- Closes the opening in the top of a robot's head and holds a microphone array under it.
- Datum: the neck's axis (y backward) and the floor.
- Opening: 127 wide at y = 30, from y = -68 to 78, with rounded ends. It crosses the seam between the head's halves at y = 30. Both are 2.5 mm thick; the head's top is at z = 1203.
- The rear half comes off for service; the crown must stay with the front half.
- Array: a round board, top at z = 1190, centred at y = 5. Six microphones on a radius of 18, three screw holes on a radius of 27.
- A foam ring, 45 outside, 27 inside and 2 thick, lies on the board and should be squeezed to 1.4. It has a hole of 4.4 for each microphone, which stands 1.2 above the board.
- Each microphone must hear only the outside, not its neighbours or the hum of the head's drive.
- Painted, 150 a year.

A domed cap with ducts, posts and a flange under one half only is awkward to mould and simple to print, so it is PA12.

The cap fills the opening with 1.2 mm to spare all round and stands 0.2 mm proud of the head. Its skin is about 1.9 mm thick, with a deeper edge of 4.6 mm to stiffen it. A flange reaches 6 mm beyond the opening under the front half and is bonded there. It stops at y = 26, short of the seam, so the rear half comes off freely.

For the sound, a flat ring under the cap meets the foam at z = 1191.4. With the board at 1190, that squeezes the foam to 1.4 mm. Through ring and skin runs one 2.5 mm duct for each microphone, so each is sealed from the head's inside and from the next.

Three posts of 6.5 mm end at the board's face and set that distance. Their pilots are 2.3 across and 9 deep, for tapping screws.

CAD program (CadQuery, mm):

```python
"""Crown."""

import math
import cadquery as cq

MOULD_WALL = 2.5  # mouldings
SEAM = 1  # gap between two shells
BOND = 0.15  # glue line
HEAD_Z, HEAD_SPLIT, FACE_Y = 1097, 30, -104
HEAD_FRONT = [(HEAD_SPLIT - SEAM / 2, 163, 115, 106, 2.95, 2.95, 0.08), (-10, 161, 113, 104, 2.85, 2.85, 0.13), (-50, 157, 106, 97, 2.8, 2.9, 0.22), (-82, 152, 91, 83, 3.3, 3.6, 0.35),
              (FACE_Y, 146, 68, 67, 6.5, 6.5, 0.47)]
HEAD_REAR = [(HEAD_SPLIT + SEAM / 2, 163, 115, 106, 2.95, 2.95, 0.08), (62, 156, 108, 101, 2.9, 2.9, 0.07), (95, 136, 91, 85, 2.8, 2.8, 0.05), (120, 103, 66, 62, 2.6, 2.6, 0.03),
             (134, 60, 36, 34, 2.5, 2.5, 0)]
CROWN_D, CROWN_FRONT, CROWN_BACK = 124, -68, 78


def polar(radius, angle):
    """A place at that angle from the front, toward +x."""
    return radius * math.sin(math.radians(angle)), -radius * math.cos(math.radians(angle))


MIC_Y = 5
MIC_Z = 1190
MIC_SCREWS = [polar(27, a) for a in (60, 180, 300)]
MICS = [polar(18, 30 + 60 * k) for k in range(6)]
MIC_DUCT, MIC_GASKET, MIC_SEAL = 2.5, (45, 27, 2), 1.4  # each microphone's duct; the gasket, and what it is squeezed to
HEAD_AXES = cq.Plane((0, 0, HEAD_Z), (-1, 0, 0), (0, 1, 0))


def even(rows, count):
    """Rows at even steps, on curves that pass through the given ones and never overshoot them."""
    steps = [math.hypot(b[0] - a[0], max(abs(v - u) for u, v in zip(a[1:4], b[1:4]))) for a, b in zip(rows, rows[1:])]
    rates = [[(v - u) / h for u, v in zip(a, b)] for a, b, h in zip(rows, rows[1:], steps)]
    slopes = [rates[0], *([2 * p * q / (p + q) if p * q > 0 else 0 for p, q in zip(a, b)] for a, b in zip(rates, rates[1:])), rates[-1]]
    out = []
    for i in range(count):
        s, k = i * sum(steps) / (count - 1), 0
        while k < len(steps) - 1 and s > steps[k]:
            s, k = s - steps[k], k + 1
        t, h = s / steps[k], steps[k]
        out.append([(1 + 2 * t) * (1 - t) ** 2 * a + t * (1 - t) ** 2 * h * p + t * t * (3 - 2 * t) * b + t * t * (t - 1) * h * q
                    for a, b, p, q in zip(rows[k], rows[k + 1], slopes[k], slopes[k + 1])])
    return out


def outline(row, count=56):
    """Points round one section, from +y on. The taper narrows both halves."""
    level, half, minus, plus, full_minus, full_plus, taper = row
    points = []
    for k in range(count):
        turn = 2 * math.pi * k / count
        turn += 0.13 * math.sin(4 * turn)  # closer at the corners
        u, v = -math.sin(turn), math.cos(turn)
        reach, full = (plus, full_plus) if v > 0 else (minus, full_minus)
        size = (abs(u) ** full + abs(v) ** full) ** (1 / full)
        y = reach * v / size
        lean = taper * (math.hypot(y, 8) - 8)
        points.append(cq.Vector((half - lean) * u / size, y, level))
    return points


def sections(rows, wall, count):
    """The sections of a body, each moved in by wall, measured square to the skin."""
    rings = [outline(row) for row in even(rows, count)]
    out = []
    for k, ring in enumerate(rings):
        before, after, moved = rings[max(k - 1, 0)], rings[min(k + 1, count - 1)], []
        for i, point in enumerate(ring):
            along = (ring[(i + 1) % len(ring)] - ring[i - 1]).normalized()
            normal, rise = cq.Vector(along.y, -along.x, 0), after[i] - before[i]
            moved.append(point - normal * (wall * math.hypot(1, rise.dot(normal) / rise.z)))
        out.append(moved)
    return out


def closed(points):
    return cq.Wire.assembleEdges([cq.Edge.makeSpline(points, periodic=True, parameters=list(range(len(points) + 1)))])


def lofted(rings):
    wires = [closed([HEAD_AXES.toWorldCoords(p) for p in ring]) for ring in rings]
    return cq.Workplane(obj=cq.Solid.makeLoft(wires))


def front_room(wall):
    """The room inside the front half of the head; it runs past the split."""
    rings = sections(HEAD_FRONT, wall, 14)
    rings[0] = [p + cq.Vector(0, 0, 0.3) for p in rings[0]]
    return lofted(rings)


def whole_head(wall):
    return lofted(sections(HEAD_FRONT[:0:-1] + [(HEAD_SPLIT, *HEAD_REAR[0][1:])] + HEAD_REAR[1:], wall, 24))


def block(x0, x1, y0, y1, z0, z1):
    return cq.Workplane("XY", origin=(x0, y0, z0)).box(x1 - x0, y1 - y0, z1 - z0, centered=False)


def crown_outline(z):
    """An opening that is widest on the head's split, so that both moulds draw out of it."""
    half, front, back = CROWN_D / 2 + 1.5, CROWN_FRONT, CROWN_BACK
    points = [(2.5 - half, front), (half - 2.5, front), (half, HEAD_SPLIT), (half - 1.5, back), (1.5 - half, back), (-half, HEAD_SPLIT)]
    wire = cq.Wire.makePolygon([cq.Vector(x, y, z) for x, y in points], close=True)
    wire = wire.fillet2D(58, [v for v in wire.Vertices() if v.Y < front + 0.01])
    return wire.fillet2D(44, [v for v in wire.Vertices() if v.Y > back - 0.01])


def prism(edge, by, height):
    """An outline, grown and drawn up."""
    return cq.Workplane(obj=cq.Solid.extrudeLinear(edge.offset2D(by)[0], [], cq.Vector(0, 0, height)))


def head_cap(edge, height):
    """A cap that fills an opening on the head's split; its flange is bonded under the front shell."""
    flange = (
        prism(edge, 6, height)
        .intersect(front_room(MOULD_WALL + BOND))
        .intersect(block(-200, 200, -200, HEAD_SPLIT - 4, 900, 1300))
    )
    return (
        prism(edge, -1.2, height)
        .intersect(whole_head(-0.2))
        .union(flange)
        .cut(whole_head(4.4))
        .cut(prism(edge, -4, height).intersect(whole_head(1.7)))
    )


crown = head_cap(crown_outline(HEAD_Z + 70), 60)
mic_plane = cq.Workplane("XY", origin=(0, MIC_Y, MIC_Z))

# screw posts and the gasket's seat
seat = (
    cq.Workplane("XY", origin=(0, MIC_Y, MIC_Z + MIC_SEAL))
    .circle(MIC_GASKET[0] / 2)
    .circle(MIC_GASKET[1] / 2)
    .extrude(30 - MIC_SEAL)
)
posts = mic_plane.pushPoints(MIC_SCREWS).circle(6.5 / 2).extrude(30, combine=False)
crown = crown.union(posts.union(seat).intersect(whole_head(0.8)))

crown = crown.cut(mic_plane.pushPoints(MIC_SCREWS).circle(2.3 / 2).extrude(9, combine=False))
crown = crown.cut(mic_plane.pushPoints(MICS).circle(MIC_DUCT / 2).extrude(30, combine=False))  # sound ducts

result = crown
```
